- Closes the lead opening between a motor's winding space and its encoder room, against dust and grease.
- Datum: shaft axis and the web's front face; angles run anticlockwise from horizontal right, seen from the rear.
- The web is 5 mm thick. Its opening follows an arc of 48 mm radius from 50° to 130°, with round ends, 17 mm wide at the front and 17.7 mm at the rear.
- Three leads of 2.6 mm diameter cross at 53.5 mm radius, at 51°, 81° and 111°. Two of 1.2 mm cross at 41.5 mm radius, at 126° and 132°.
- The leads already carry sockets too large to thread through a hole, and are in place before this part goes in from the rear.
- 6 mm is free behind the web. Temperature reaches 115 °C.
- Yearly need: 3,000.

Since the sockets are already on, every lead hole needs a way in from the edge. Slits 0.8 mm wide run outward from the three large holes and inward from the two small ones. The leads are laid in sideways, and pressing the part home narrows the slits.

Silicone stands 115 °C lastingly and is soft enough to open by hand. It is compression moulded, parted under the lip.

The body follows the opening but is 0.4 mm larger all round, so it holds by its own squeeze without glue. It widens rearward with the opening, which stops it from being pushed through to the front. A lip 1.2 mm thick overlaps the web's rear face by about 1.2 mm, sets the depth, and uses little of the 6 mm behind. The holes equal the lead diameters, so they close on the insulation.

CAD program (CadQuery, mm):

```python
"""Lead grommet. The leads, already through the web's window, are laid into its slits; then it is pressed into the window from the rear, and keeps dust and grease from the encoder.

z runs along the shaft's axis to the rear, with y up. The web's front face lies at z = -1, its rear face at z = 4.
"""

import math
import cadquery as cq

BELL_STOCK = 1
BELL_WEB = 4
LEAD_WINDOW_RADIUS, LEAD_WINDOW_WIDTH, LEAD_WINDOW_ANGLE = 48, 17, 40  # in the web; the stator's two sockets pass through it
GROMMET_LIP, GROMMET_SQUEEZE, GROMMET_SLIT = 1.2, 0.4, 0.8
POWER_LEAD = 2.6
THERMAL_LEAD = 1.2
TEETH = 12
SLOT_ANGLE = 360 / TEETH
TOOTH_ANGLES = [SLOT_ANGLE * (k + 0.5) for k in range(TEETH)]
RISER_AT = 54.5
RISER_ASIDE = 5.5
PHASE_TURNS = [SLOT_ANGLE * k for k in (1, 2, 3)]
THERMAL_HOLES = [(41.5, 126), (41.5, 132)]  # radius and angle, in the grommet


def polar(radius, angle):
    return radius * math.cos(math.radians(angle)), radius * math.sin(math.radians(angle))


def lead_window(z, height, grown=0, taper=0):
    """The leads' way through the web, filled from z up"""
    middle = LEAD_WINDOW_RADIUS
    low = LEAD_WINDOW_WIDTH / 2 + grown
    high = low - height * math.tan(math.radians(taper))
    top = z + height

    def turned(points, axis, sweep, start):
        return (
            cq.Workplane("XZ")
            .polyline(points)
            .close()
            .revolve(sweep, (axis, 0), (axis, 1))
            .rotate((0, 0, 0), (0, 0, 1), start)
        )

    right, left = 90 - LEAD_WINDOW_ANGLE, 90 + LEAD_WINDOW_ANGLE
    arc = turned(
        [(middle - low, z), (middle + low, z), (middle + high, top), (middle - high, top)],
        0, 2 * LEAD_WINDOW_ANGLE, right,
    )
    right_end = turned([(middle - low, z), (middle, z), (middle, top), (middle - high, top)], middle, 180, right)
    left_end = turned([(middle, z), (middle + low, z), (middle + high, top), (middle, top)], middle, 180, left)
    return arc.union(right_end).union(left_end)


PHASE_LEADS = [
    cq.Location((0, 0, 0), (0, 0, 1), TOOTH_ANGLES[0] + turn) * cq.Location((RISER_AT - POWER_LEAD / 2, RISER_ASIDE, 0))
    for turn in PHASE_TURNS
]
THERMAL_LEADS = [cq.Location((*polar(radius, angle), 0), (0, 0, 1), angle + 180) for radius, angle in THERMAL_HOLES]

grommet = lead_window(-BELL_STOCK, BELL_WEB + BELL_STOCK, GROMMET_SQUEEZE, taper=-4)
grommet = grommet.union(lead_window(BELL_WEB, GROMMET_LIP, GROMMET_SQUEEZE + GROMMET_LIP))
for places, d in ((PHASE_LEADS, POWER_LEAD), (THERMAL_LEADS, THERMAL_LEAD)):
    leads = cq.Workplane("XY").pushPoints(places).circle(d / 2).extrude(2 * BELL_WEB, both=True)
    slits = (
        cq.Workplane("XY")
        .pushPoints(places)
        .rect(LEAD_WINDOW_WIDTH / 2, GROMMET_SLIT, centered=(False, True))
        .extrude(2 * BELL_WEB, both=True)
    )
    grommet = grommet.cut(leads).cut(slits)

result = grommet
```
